The emergency stop of a test bench sits at the front, just below the table, where the operator can hit it without looking. This part holds it. Heights are from the button's axis.

- Button: standard 22 mm mounting with a 40 mm mushroom head. Behind the panel are a 29 mm fixing ring and a contact block, 47 mm deep from the panel's front.
- The bench's top rail reaches from height 37 to 75. Its front face is flat from 43 to 69, with rounded edges beyond, and has two M6 threads 44 mm apart at height 56. Below the rail is open space.
- The table's underside is at height 75, and the part must not foul it.
- A hard slap puts 200 N on the button, straight back.
- The button's background must be easy to recognise, as ISO 13850 asks.
- Sleeves and hands brush past. Ten a year.

The contact block needs free space behind it, so the button hangs below the rail on a flat plate, 70 x 108 mm. The plate's top ends 3 mm under the table, and its lower edge is 36 mm below the button's axis, which leaves a broad border round the mushroom.

A slap bends the plate over the lower end of the rail's flat, 43 mm above the button: 200 x 43 = 8.6 N·m. In steel 3.04 mm thick and 70 mm wide that gives 8,600 / 108 = 80 MPa, and the button moves only about 0.2 mm. No fold is needed for stiffness.

The holes are 22.3 mm for the button and two of 6.6 mm for the screws. The outline, with 6 mm corner radii, and all holes are laser-cut in one go. Tumbling removes the sharp edges that a sleeve could catch, and yellow powder coating gives the background behind the red button.

The model, in CadQuery:

```python
"""Stop plate. Holds the emergency stop on the front rail, at the middle of the operator's place.

Drawn lying on its back: the origin is on the button's axis in the rear face, y points up and z toward the operator.
TABLE_Z, UNDER_Z, TOP_Z and STOP_Z are heights above the floor."""

import cadquery as cq

SIDES = (-1, 1)
CLEAR = {3: 3.4, 4: 4.5, 5: 5.5, 6: 6.6, 8: 9}
TABLE_Z, TABLE_T = 907, 20
UNDER_Z = TABLE_Z - TABLE_T
TUBE = 38.1
TOP_Z = UNDER_Z - TUBE / 2
BUTTON_HOLE = 22.3
STOP_Z = 812
STOP_PLATE = (70, 108)
STOP_PLATE_T = 3.04
STOP_HOLES = 44


plate = (
    cq.Workplane("XY")
    .center(0, UNDER_Z - 3 - STOP_Z - STOP_PLATE[1] / 2)
    .rect(*STOP_PLATE)
    .extrude(STOP_PLATE_T)
    .edges("|Z")
    .fillet(6)
    .faces(">Z")
    .workplane(origin=(0, 0, 0))
    .hole(BUTTON_HOLE)
    .pushPoints([(s * STOP_HOLES / 2, TOP_Z - STOP_Z) for s in SIDES])
    .hole(CLEAR[6])
)

result = plate
```
